- Carries a control cabinet inside a docking station: 420 wide, 600 deep, 450 high, 30 kg, cooled through its floor.
- Datum: front face of the rear wall, its centreline, and the upper screw row.
- M8 screws come through the wall from behind: at ±80 and ±200 mm in the upper row, at ±140 mm in a row 38 mm lower.
- A rib 84 mm wide stands 46 mm out of the wall on the centreline, over the full height.
- Two 5 mm gussets will be welded underneath at ±115 mm, reaching 295 mm out from the wall.
- A trolley rolls in around the shelf. Stay within 243 mm of the centreline; beyond 307 mm from the wall, stay above the upper screw row.
- Nothing can support the front.
- 200 a year.

With no support in front, the shelf is a cantilever from the rear wall. It is laser-cut and folded from 5 mm S235, then powder-coated with its gussets.

It is 470 mm wide, 8 mm inside the trolley's limit on each side, and reaches 740 mm out. Side lips, 28 mm high overall, stiffen it and keep the cabinet from sliding off sideways; there are 460 mm between them. The front edge is folded up to the same height: left open, it would let the 30 kg slide off there, onto someone's feet. This front lip stands 23 mm above the shelf's floor, so the cabinet is lifted in over it. From the lip to the rib there are 689 mm for the cabinet's 600. With the cabinet at the front, the moment where the gussets begin is about 63 N m. On a section modulus of 2,190 mm³ that is 29 MPa.

The rear edge folds down into a flange with six holes for clinch nuts, so the screws can be driven from behind the wall alone. A notch 100 mm wide clears the rib by 8 mm a side. Rows of 62 x 10 mm slots and a 210 x 190 mm window let cooling air up into the cabinet.

CAD program (FreeCAD, mm):

```python
"""Controller shelf.

The centreline is x = 0, the wall's front face y = 425, and the upper screw row z = 223. The shelf reaches out toward -y, and z is up.
"""

import math

import FreeCAD as App
import Part
from FreeCAD import Vector

SIDES = (1, -1)
CLINCH_HOLE = {6: 8.7, 8: 10.5}
WALL_END = 430
SKIN = 5
UPRIGHT_W = 84
UPRIGHT_DEPTH = 46
SHELF_Z, SHELF_W, SHELF_FRONT, SHELF_EDGE = 245, 470, -315, 28
SHELF_SCREWS = [(s * x, SHELF_Z - drop) for s in SIDES for x, drop in ((80, 22), (200, 22), (140, 60))]
SHELF_DROP = 76


def strip(points, thickness, radius, along):
    """A folded sheet, from its section's middle line and inside radius, extruded along a vector."""
    points = [Vector(*p) for p in points]
    normal = Vector(along).normalize()
    ways = [(b - a).normalize() for a, b in zip(points, points[1:])]
    lefts = [normal.cross(w) for w in ways]
    mitres = [lefts[0], *((a + b) / (1 + a.dot(b)) for a, b in zip(lefts, lefts[1:])), lefts[-1]]
    rims = {s: [p + m * (s * thickness / 2) for p, m in zip(points, mitres)] for s in SIDES}
    edges = {s: [] for s in SIDES}
    for s in SIDES:
        start = rims[s][0]
        for before, after, corner in zip(ways, ways[1:], rims[s][1:-1]):
            inside = 1 if before.cross(after).dot(normal) > 0 else -1
            r = radius + thickness * (s != inside)
            half_turn = before.getAngle(after) / 2
            reach = r * math.tan(half_turn)
            a, b = corner - before * reach, corner + after * reach
            middle = corner + (after - before).normalize() * (r / math.cos(half_turn) - r)
            edges[s].append(Part.LineSegment(start, a).toShape())
            edges[s].append(Part.Arc(a, middle, b).toShape())
            start = b
        edges[s].append(Part.LineSegment(start, rims[s][-1]).toShape())
    first_end, last_end = [Part.LineSegment(rims[1][k], rims[-1][k]).toShape() for k in (0, -1)]
    outline = Part.Wire(edges[1] + [last_end] + edges[-1][::-1] + [first_end])
    return Part.Face(outline).extrude(along)


def slot(x, y, z, length, width, depth):
    """A slot along x, centred on x and y, going up from z."""
    r = width / 2
    c = length / 2 - r
    edges = [
        Part.LineSegment(Vector(x - c, y - r, z), Vector(x + c, y - r, z)).toShape(),
        Part.Arc(Vector(x + c, y - r, z), Vector(x + c + r, y, z), Vector(x + c, y + r, z)).toShape(),
        Part.LineSegment(Vector(x + c, y + r, z), Vector(x - c, y + r, z)).toShape(),
        Part.Arc(Vector(x - c, y + r, z), Vector(x - c - r, y, z), Vector(x - c, y - r, z)).toShape(),
    ]
    return Part.Face(Part.Wire(edges)).extrude(Vector(0, 0, depth))


t, half, rear = SKIN, SHELF_W / 2, WALL_END - SKIN
floor, top = SHELF_Z + t / 2, SHELF_Z + SHELF_EDGE

y = SHELF_FRONT + 12
tray = strip([(t / 2 - half, y, top), (t / 2 - half, y, floor), (half - t / 2, y, floor), (half - t / 2, y, top)], t, t, Vector(0, rear - 24 - SHELF_FRONT, 0))
# The front lip keeps the cabinet from sliding off; the side lips end short of its bend
x = 14 - half
across = Vector(2 * (half - 14), 0, 0)
front_lip = strip([(x, SHELF_FRONT + 20, floor), (x, SHELF_FRONT + t / 2, floor), (x, SHELF_FRONT + t / 2, top)], t, t, across)
rear_flange = strip([(x, rear - 20, floor), (x, rear - t / 2, floor), (x, rear - t / 2, SHELF_Z - SHELF_DROP)], t, t, across)
shelf = tray.fuse([front_lip, rear_flange]).removeSplitter()

# round the rear wall's rib
notch_w, notch_d = UPRIGHT_W + 16, 2 * UPRIGHT_DEPTH + 12
shelf = shelf.cut(Part.makeBox(notch_w, notch_d, 200, Vector(-notch_w / 2, rear - notch_d / 2, SHELF_Z - 100)))

window = Part.makeBox(210, 190, t, Vector(-105, 70 - 95, SHELF_Z))
window = window.makeFillet(12, [e for e in window.Edges if e.BoundBox.ZLength > t / 2])
spots = [(s * 62, y) for s in SIDES for y in range(-270, -50, 26)] + [(s * 168, y) for s in SIDES for y in range(-270, 100, 26)]
slots = [slot(x, y, SHELF_Z, 62, 10, t) for x, y in spots]
holes = [Part.makeCylinder(CLINCH_HOLE[8] / 2, t, Vector(x, rear, z), Vector(0, -1, 0)) for x, z in SHELF_SCREWS]
shelf = shelf.cut([window] + slots + holes).removeSplitter()

result = shelf
Part.show(result)
```
